Everything that turns in a 2.8 Nm servo motor sits on this part. Measured rearward from the mounting face, the output end runs from −30 to 0: 14 k6, with a 5 x 5 x 20 key ending 5 from the tip, and an M5 centre thread. A 15 x 32 x 9 bearing sits from 5 to 14, and a 12 x 28 x 8 one from 127 to 135 with a 12 x 1 circlip behind it. Between them a core of 17.08 bore lies from 25.5 to 118.5, on two opposite 3 x 3 x 90 keys, with a 3 mm plate of 17 H7 bore gripping at each end. A sensor rotor, 9.525 in the bore, runs from 140 to 156, with a 2 x 2 x 8 key and an M4 end screw. The coupling brings 8.95 Nm, 340 N across at −15 and 600 N pushing on the tip; 20,000 a year.

The steps fall from a 19.5 mm collar at 14 to 22.5. The front bearing comes on from one side, and plates, core, rear bearing and sensor from the other, each over smaller diameters. It is C45, turned from bar, with the keyways milled and the journals ground between the centres.

Stress is low. Peak torque gives 34 MPa in the 11 mm core under the output keyway, and the side load 25 MPa at the front journal. The fits matter more. The push drives the shaft rearward, away from the collar's support, so the front journal is ground to m5; its least interference holds about 810 N.

The core's seat is 17.05, which grips the plates and leaves the core 0.03 for adhesive. Its two keyways lie opposite each other, for balance. The 9.5 mm stub stops 0.5 short of the sensor rotor's end, so the end screw clamps the rotor and not the shaft.

The model, in build123d:

```python
"""Shaft."""

import math
from build123d import *

BREAK = 0.4
FRONT_BEARING, FRONT_Z = (15, 32, 9, 20.5, 4.8), 5  # 6002; it goes in, and comes out, from the flange's side
REAR_BEARING, REAR_Z = (12, 28, 8, 17.1, 4.8), 127  # 6001
FRONT_END = FRONT_Z + FRONT_BEARING[2]
SHAFT_RING_Z = REAR_Z + REAR_BEARING[2]
SHAFT_GROOVE_D = 11.5
SHAFT_GROOVE_W = 1.1
STACK_Z, STACK_L = 25.5, 93  # each stack is pressed to its height within 0.3, with a sheet more or less
STACK_END = STACK_Z + STACK_L
KEY_SIDES = (0, 180)
PLATE_BORE = 17
PLATE_T = 3
PLATE_FIT = 0.05  # H7/x6, shrunk on; 0.01 of the least fit is left at 130 C
SEAT_D = PLATE_BORE + PLATE_FIT
SHAFT_D, SHAFT_L, SHAFT_CHAMFER = 14, 30, 0.8
KEY_W, KEY_L, KEY_SUNK, KEY_Z = 5, 20, 3, -15
KEY_GRIP = 0.02  # the keyways are P9
CENTRE_THREAD, CENTRE_TAP, CENTRE_DRILL, CENTRE_CONE = 5, 12.5, 17, 8.1
JOURNAL_FIT = 0.01  # the front one is m5, and holds the shaft against a push on its end
COLLAR_D, SHOULDER_D, STUB_D = 19.5, 15, 9.5
COLLAR_END, SEAT_END = STACK_Z - PLATE_T, STACK_END + PLATE_T + 1.5
ROTOR_KEY_W, ROTOR_KEY_L, ROTOR_KEY_SUNK = 3, 90, 1.8  # key steel DIN 6880
STUB_KEY_W, STUB_KEY_L, STUB_KEY_SUNK = 2, 8, 1.2  # DIN 6885 A 2 x 2 x 8; it clocks the resolver's rotor to the magnets
STUB_THREAD, STUB_TAP, STUB_DRILL, STUB_CONE = 4, 9, 12, 5.5
WEB_END = 140
RESOLVER_L = 16
RESOLVER_END = WEB_END + RESOLVER_L
STUB_END = RESOLVER_END - 0.5
PITCH = {2.5: 0.45, 3: 0.5, 4: 0.7, 5: 0.8}
DOWN = (Align.CENTER, Align.CENTER, Align.MAX)


def tan(angle):
    return math.tan(math.radians(angle))


def rounded(points):
    """A polygon; a third number on a point is that corner's radius."""
    with BuildSketch() as sk:
        Polygon(*[p[:2] for p in points], align=None)
        for p in points:
            if len(p) == 3:
                fillet(sk.vertices().sort_by_distance((p[0], p[1], 0))[0], p[2])
    return sk.sketch


def turned(points, mode=Mode.ADD):
    """Revolves a profile of (radius, z) about the z axis."""
    return revolve(Plane.XZ * rounded(points), Axis.Z, mode=mode)


def tapped(thread, tap, drill):
    """A blind tapped hole, from z = 0 toward -z, with its drill's point."""
    core = (thread - PITCH[thread]) / 2
    with BuildPart() as hole:
        turned([(0, 0), (thread / 2, 0), (thread / 2, -tap), (core, -tap), (core, -drill), (0, -drill - core * tan(20))])
    return hole.part


FLIPPED = Location((0, 0, 0), (180, 0, 0))


def shaft_profile():
    """The shaft's outside from the front end to the rear, as (radius, z)."""
    end, front, rear = SHAFT_D / 2, (FRONT_BEARING[0] + JOURNAL_FIT) / 2, (REAR_BEARING[0] + JOURNAL_FIT) / 2
    collar, seat, shoulder, stub = COLLAR_D / 2, SEAT_D / 2, SHOULDER_D / 2, STUB_D / 2
    return [(end - SHAFT_CHAMFER, -SHAFT_L), (end, SHAFT_CHAMFER - SHAFT_L), (end, 0), (front - 0.3, 0), (front, 0.3), (front, FRONT_END),
            (collar - 0.3, FRONT_END), (collar, FRONT_END + 0.3), (collar, COLLAR_END - 0.3), (collar - 0.3, COLLAR_END), (seat, COLLAR_END),
            (seat, SEAT_END - 1), (seat - 0.3, SEAT_END), (shoulder, SEAT_END), (shoulder, REAR_Z), (rear, REAR_Z),
            (rear, WEB_END - 0.3), (rear - 0.3, WEB_END), (stub, WEB_END), (stub, STUB_END - BREAK), (stub - BREAK, STUB_END)]


def keyway(width, length, floor, middle):
    with BuildPart() as slot:
        with BuildSketch(Plane((0, floor, middle), x_dir=(0, 0, 1), z_dir=(0, 1, 0))):
            SlotOverall(length, width)
        extrude(amount=width)
    return slot.part


KEY_SEAT = (KEY_W - KEY_GRIP, KEY_L, SHAFT_D / 2 - KEY_SUNK, KEY_Z)
ROTOR_KEY_SEAT = (ROTOR_KEY_W - KEY_GRIP, ROTOR_KEY_L, SEAT_D / 2 - ROTOR_KEY_SUNK, STACK_Z + STACK_L / 2)
STUB_KEY_SEAT = (STUB_KEY_W - KEY_GRIP, STUB_KEY_L, STUB_D / 2 - STUB_KEY_SUNK, WEB_END + RESOLVER_L / 2)

keyways = [keyway(*KEY_SEAT), keyway(*STUB_KEY_SEAT), *(keyway(*ROTOR_KEY_SEAT).rotate(Axis.Z, side) for side in KEY_SIDES)]
centre, stub = tapped(CENTRE_THREAD, CENTRE_TAP, CENTRE_DRILL), tapped(STUB_THREAD, STUB_TAP, STUB_DRILL)
with BuildPart() as shaft:
    turned([(0, -SHAFT_L), *shaft_profile(), (0, STUB_END)])
    turned([(SHAFT_GROOVE_D / 2, SHAFT_RING_Z), (COLLAR_D, SHAFT_RING_Z), (COLLAR_D, SHAFT_RING_Z + SHAFT_GROOVE_W), (SHAFT_GROOVE_D / 2, SHAFT_RING_Z + SHAFT_GROOVE_W)], Mode.SUBTRACT)
    add(keyways, mode=Mode.SUBTRACT)
    for place, hole, cone in ((Location((0, 0, -SHAFT_L)) * FLIPPED, centre, CENTRE_CONE), (Location((0, 0, STUB_END)), stub, STUB_CONE)):
        with Locations(place):
            add(hole, mode=Mode.SUBTRACT)
            Cone(0, cone / 2, cone / 2 / tan(30), align=DOWN, mode=Mode.SUBTRACT)

result = shaft.part
```
